On top of a robot's hollow arm link, a plate closes the opening and carries the connections for hose and tool lead.

Sizes count from the plate's centre, x along the link:
- the link's opening is 62 x 20 mm, centred at x = -3;
- four countersunk 2.5 mm screws with 5 mm heads at x = ±42, y = ±14;
- a hose fitting at x = 8, with an M10 x 1 thread that rises 5 mm above the plate's underside, and a nut 3.2 mm high;
- a three-pole socket, 9.9 x 6.1 mm, at x = -23, longer side along x, glued in;
- the link is 50 mm wide there, and the plate shouldn't overhang it.

The hose and a plug are pulled by hand. The plate is in view and should be black. 200 a year, indoors.

The fitting's short thread sets the thickness. At 2 mm the plate leaves 3 mm of thread for the nut; a thicker one would take that away. It also leaves 0.85 mm under the countersinks, which are 1.15 mm deep.

A plate of 96 x 38 mm puts 5 to 6 mm of material outside the screw centres and stays within the link's width. The hole for the fitting is 10.2 mm. The socket's opening is 10.3 x 6.5 mm, which leaves the socket 0.2 mm a side. A printed opening strays by 0.1 to 0.2 mm, so with a close fit of 0.05 mm a side the socket might not go in. Epoxy fills the wider gap and holds the socket.

It is a solid print in black ABS, laid on its back. The layers then lie in the plane of the plate, and a pull on hose or plug bends it along them. The upper edge is rounded by 1 mm and the corners by 6 mm.

The part in FreeCAD (millimetres):

```python
"""Top plate. x counts from the pivot at the link's end, so the plate's centre lies at x = 78; z = 0 is its underside."""

import FreeCAD as App
import Part
from FreeCAD import Vector

CLEAR_25 = 2.8
SOCKET_HIGH, SOCKET_PITCH, SOCKET_ENDS = 6.1, 2.5, 2.4  # JST XH
TOP_PLATE, TOP_PLATE_X, TOP_PLATE_T, UNION_X, TOOL_SOCKET_X = (96, 38), 78, 2, 86, 55
TOP_PLATE_SCREWS = [(TOP_PLATE_X + x, y) for x in (-42, 42) for y in (-14, 14)]


def oblong(centre, wide, high, thick):
    return Part.makeBox(wide, high, thick, Vector(centre[0] - wide / 2, centre[1] - high / 2, 0))


def sunk(head, d, mouth, end):
    """A hole for a countersunk screw."""
    section = Part.makePolygon([
        Vector(0, 0, end),
        Vector(d / 2, 0, end),
        Vector(d / 2, 0, mouth - (head - d) / 2),
        Vector(head / 2, 0, mouth),
        Vector(0, 0, mouth),
        Vector(0, 0, end),
    ])
    return Part.Face(section).revolve(Vector(0, 0, 0), Vector(0, 0, 1), 360)


def socket_width(poles):
    """A socket is as wide as its poles and its ends."""
    return poles * SOCKET_PITCH + SOCKET_ENDS


plate = oblong((TOP_PLATE_X, 0), *TOP_PLATE, TOP_PLATE_T)
plate = plate.makeFillet(6, [e for e in plate.Edges if abs(e.CenterOfMass.z - TOP_PLATE_T / 2) < 1e-4])
plate = plate.makeFillet(1, [e for e in plate.Edges if abs(e.CenterOfMass.z - TOP_PLATE_T) < 1e-4])

screw = sunk(5.1, CLEAR_25, TOP_PLATE_T, 0)
for x, y in TOP_PLATE_SCREWS:
    plate = plate.cut(screw.translated(Vector(x, y, 0)))
plate = plate.cut(Part.makeCylinder(10.2 / 2, TOP_PLATE_T, Vector(UNION_X, 0, 0)))
plate = plate.cut(oblong((TOOL_SOCKET_X, 0), socket_width(3) + 0.4, SOCKET_HIGH + 0.4, TOP_PLATE_T))  # 0.2 a side, for the print's stray and the epoxy

result = plate
Part.show(result)
```
